- Drop handle on a breaker's pull-out rail. Swung up 90 degrees it lifts the rail's catch, and the electrician then pulls the rail out by it. Used at the left and right; 2,000 a year.
- Datum: its pivot, with v rearward and h up.
- It turns on an 8 mm pin in the rail, with 6.4 mm between the rail's face and the pin's head. The breaker's side is 7.8 mm from the rail.
- A second 8 mm pin, fixed in the handle, runs in an arc slot in the rail, 16 mm from the pivot: from level in front to straight above. There it has lifted the catch 8 mm, out of a 7 mm notch.
- At rest it hangs beside the breaker, whose cover begins at v -26. Fingers must find it from the front. The shut door is at v -42.
- Pull: 250 N at most, by two fingers.
- Indoors, handled bare-handed.

Only 7.8 mm is free between rail and breaker, so the handle is a flat plate: 6 mm S235, laser-cut, tumbled to take the edges off for bare fingers, and zinc-plated. It has 0.4 mm of play under the pivot pin's head. Being flat with through holes, it serves both sides.

The loop is centred 60 mm below the pivot and 10 mm ahead of it. Its weight therefore swings it back until the lifting pin rests on the end of its slot, and the loop stays 12 mm ahead of the cover and 4 mm short of the door.

The opening is 40 mm wide at its end and 52 mm long. The pull runs along its length, so the fingers bear side by side on its end: two need about 40 mm, and an opening 26 mm wide would miss that by 14 mm and take only one. It reaches from v -30 to v 10, with the end straight and its corners rounded to 8 mm. The plate's rear edge is at v 18 there, and leans forward toward the pivot, so that it clears the hub of the breaker's levering arm by 4 mm.

The rim at its end is 8 mm deep: 250 N over 48 mm bends it with 3.0 N m, or 47 MPa on 64 mm³.

The pivot hole is 8.1 mm, to turn freely. The hole 16 mm ahead of it is 7.97 mm, so that the lifting pin is a press fit. A laser doesn't hold such sizes in 6 mm plate, so both holes are cut small, and reamed after plating.

CAD program (build123d, mm):

```python
"""Rail handle."""

import math
from build123d import *

RAIL = 6
PULL_PIN = (-16, 0)
PULL_LOOP = (-10, -60)
PIN = 8
RUN = 0.1
PRESS = 0.03


def heading(start, end):
    return math.degrees(math.atan2(end[1] - start[1], end[0] - start[0]))


def discs(diameter, centres=((0, 0),)):
    with BuildSketch() as sketch:
        with Locations(*centres):
            Circle(diameter / 2)
    return sketch.sketch


def slot(start, end, wide):
    with BuildSketch() as sketch:
        with Locations(((start[0] + end[0]) / 2, (start[1] + end[1]) / 2)):
            SlotCenterToCenter(math.dist(start, end), wide, rotation=heading(start, end))
    return sketch.sketch


def outline(*corners):
    """A polygon; a corner with a third number is rounded to that radius."""
    with BuildSketch() as sketch:
        Polygon(*[corner[:2] for corner in corners], align=None)
        for a, b, radius in (corner for corner in corners if len(corner) > 2):
            fillet(sketch.vertices().sort_by_distance((a, b, 0))[0], radius)
    return sketch.sketch


def pad(sketch, axis, start, end, draft=0, mode=Mode.ADD, rounded=0):
    """Extrudes a sketch along an axis; with draft it narrows toward the end, whose edges may be rounded."""
    plane = {"x": Plane.YZ.offset(start), "y": Plane.XZ.offset(-start), "z": Plane.XY.offset(start)}[axis]
    solid = extrude(sketch, abs(end - start), dir=(0, 0, 1), taper=draft, mode=Mode.PRIVATE)
    if rounded:
        solid = solid.fillet(rounded, solid.edges().group_by(Axis.Z)[-1])
    if (end < start) != (axis == "y"):
        solid = mirror(solid, Plane.XY, mode=Mode.PRIVATE)
    add(plane * solid, mode=mode)


def pocket(sketch, axis, start, end, draft=0, rounded=0):
    pad(sketch, axis, start, end, draft, Mode.SUBTRACT, rounded)


# Hangs beside the breaker, with its loop ahead of the cover; swung up for the pull, its pin lifts the catch
# Two fingers pull side by side on the straight end of its opening
v, h = PULL_LOOP
with BuildPart() as part:
    pad(slot((0, 0), PULL_PIN, 20) + outline((10, 0), (PULL_PIN[0] - 10, 0), (v - 28, h + 10), (v - 28, h - 21, 16), (v + 28, h - 21, 16), (v + 28, h + 10)), "z", 0, RAIL)
    pocket(discs(PIN + RUN) + discs(PIN - PRESS, [PULL_PIN]) + outline((v - 20, h + 10), (v - 20, h - 13, 8), (v + 20, h - 13, 8), (v + 20, h + 10), (v + 15, h + 39, 8), (v - 13, h + 39, 8)), "z", 0, RAIL)

result = part.part
```
